Four of these uprights carry a 200 kg robot on a welded pedestal, 800 a year in all. Each stands on a 15 mm floor plate and ends under a top plate 865 mm higher, its centre 260 mm from the pedestal's middle in both directions; the top plate is 600 mm square with 6 mm corners. Just below the top plate, hollow rails 80 mm wide and 30 mm high, each with a vent of its own, butt against the two inner faces, and 10 mm gussets are welded to the outer faces at the foot. When the robot hits its swing stop, each upright takes 2.2 kN sideways along the pedestal's diagonal; in hard lifting it takes 3.2 kN lengthwise. The workshop is dry but oily, and the pedestal is painted after welding.

Sideways load in both directions calls for a section that is equally stiff both ways, and flat faces make the rails and gussets easy to weld. I take standard 80 x 80 x 4 square tube in S235, sawn square to 865 mm. Its 80 mm face matches the rail's width, and its 6 mm corners follow the top plate's.

With both ends held, 2.2 kN over 865 mm bends it with 0.95 kN m. Along the diagonal that gives about 45 MPa at the corners. The 3.2 kN lengthwise adds 3 MPa on 1,190 mm² of steel.

The plates close both ends, so hot gas would blow through the last weld. A 5 mm hole through one wall, 15 mm below the top, lets it out. It sits at half the rail's height, so it opens into the rail and is hidden once welded.

The model, in CadQuery:

```python
"""Leg."""

import cadquery as cq

PEDESTAL_H = 900
TOP_T = 20
FLOOR_T = 15
LEG_W, TUBE_WALL, TUBE_R, RAIL_H = 80, 4, 6, 30
LEG_L = PEDESTAL_H - TOP_T - FLOOR_T

w = LEG_W
h = LEG_W
length = LEG_L

bore = (
    cq.Workplane("XY")
    .rect(w - 2 * TUBE_WALL, h - 2 * TUBE_WALL)
    .extrude(length)
    .edges("|Z")
    .fillet(TUBE_R - TUBE_WALL)
)

# vent for welding
vent = (
    cq.Workplane("XZ", origin=(0, -h / 2, length - RAIL_H / 2))
    .circle(5 / 2)
    .extrude(-(TUBE_WALL + 1))
)

length_of_tube = (
    cq.Workplane("XY")
    .rect(w, h)
    .extrude(length)
    .edges("|Z")
    .fillet(TUBE_R)
    .cut(bore)
    .cut(vent)
)

result = length_of_tube
```
